A robot's tool face has a small standard screw pattern, and the gun's extension a wider one. This part goes between them. Datum: the tool face's centre.

- Tool face: 94 mm across; recess 31.5 mm in diameter and 6 mm deep. Four M6 threads on a 50 mm circle at 45, 135, 225 and 315°; 6 mm dowel hole on that circle at 0°.
- Extension: flat flange, 89 mm across, seated on this part. Eight M5 screws on a 74 mm circle, every 45° from 0°, with 7.5 mm left for thread.
- The flange is located by a 6 mm dowel at 112.5° and a 5 mm dowel at 292.5°, both 30 mm from the axis.
- Load: 150 N sideways, 538 mm from the tool face.
- Yearly need: 300.

The flange covers the robot's screw pattern, so whatever holds this plate to the robot must lie below its surface. Four countersunk M6 do that, with heads 0.1 mm deep. The knock makes 150 N x 0.538 m = 81 N m, or about 1.6 kN in the most loaded screw.

The plate is 91 mm across and 8 mm thick. That gives the eight M5 their 7.5 mm of thread and leaves 4.5 mm of metal under the M6 heads. 6061-T6 is enough at these forces. It is turned, so the 4 mm pilot that centres it in the recess is true to the faces, and then drilled.

All three dowel holes are blind, 5.5 mm deep. The two for the extension differ in size, so it fits one way only and the gun returns to its taught position after a repair.

CAD program (OpenSCAD, mm):

```openscad
// Adapter. The origin is the centre of the face on which the extension seats; z points to the robot, whose tool face lies at z = 8.

$fn = 96;
eps = 0.01;

LEAD = 0.5;  // lead-in chamfer
SLIP = 0.015;
DOWEL_PLAY = 0.01;
SEAM_SINK = 0.1;
RING_SCREWS = 8;  // in the extension's flange
CLEAR = 6.6;  // clearance hole for M6
SUNK_HEAD = 2.24;  // ISO 10642, times the thread

// ISO 9409-1-50-4-M6
ISO_CIRCLE = 25;
ISO_SCREW = 6;
ISO_RECESS = 31.5;
ISO_DOWEL = 6;

ADAPTER_R = 45.5;
ADAPTER_THICK = 8;
ADAPTER_PILOT = 4;
DISC_CIRCLE = 37;
DISC_SCREW = 5;
DISC_DOWEL_R = 30;
DISC_DOWEL_ANGLES = [112.5, 292.5];
DISC_DOWELS = [ISO_DOWEL, 5];
DOWEL_SEAT = 5.5;

function spaced(count, start = 0) = [for (k = [0 : count - 1]) start + 360 * k / count];

module around(radius, angles, z = 0) {
    for (a = angles)
        translate([radius * cos(a), radius * sin(a), z])
            children();
}

module flip() {
    rotate([180, 0, 0])
        children();
}

// A plain hole from z = 0 down.
module bore(diameter, depth) {
    translate([0, 0, -depth])
        cylinder(d = diameter, h = depth + eps);
}

// A clearance hole for an ISO 10642 screw whose head lies sink below z = 0.
module countersunk(thread, depth, sink = 0) {
    rim = SUNK_HEAD * thread / 2 + sink;
    hole = CLEAR / 2;
    rotate_extrude()
        polygon([[0, -depth], [hole, -depth], [hole, hole - rim], [rim + 1, 1], [0, 1]]);
}

ISO_ANGLES = spaced(4, 45);
PILOT_R = ISO_RECESS / 2 - SLIP;
ADAPTER_TOP = ADAPTER_THICK + ADAPTER_PILOT;
ADAPTER_PROFILE = [
    [0, 0],
    [ADAPTER_R - LEAD, 0], [ADAPTER_R, LEAD],
    [ADAPTER_R, ADAPTER_THICK - LEAD], [ADAPTER_R - LEAD, ADAPTER_THICK],
    [PILOT_R, ADAPTER_THICK],
    [PILOT_R, ADAPTER_TOP - LEAD], [PILOT_R - LEAD, ADAPTER_TOP],
    [0, ADAPTER_TOP]
];

module adapter() {
    difference() {
        rotate_extrude($fn = 288)
            polygon(ADAPTER_PROFILE);

        around(ISO_CIRCLE, ISO_ANGLES)
            flip()
                countersunk(ISO_SCREW, ADAPTER_THICK + eps, SEAM_SINK);

        around(DISC_CIRCLE, spaced(RING_SCREWS), ADAPTER_THICK)
            bore(DISC_SCREW, ADAPTER_THICK + eps);

        translate([ISO_CIRCLE, 0, ADAPTER_THICK])
            bore(ISO_DOWEL + 2 * DOWEL_PLAY, DOWEL_SEAT);

        for (k = [0 : len(DISC_DOWELS) - 1])
            around(DISC_DOWEL_R, [DISC_DOWEL_ANGLES[k]])
                flip()
                    bore(DISC_DOWELS[k] + 2 * DOWEL_PLAY, DOWEL_SEAT);
    }
}

adapter();
```
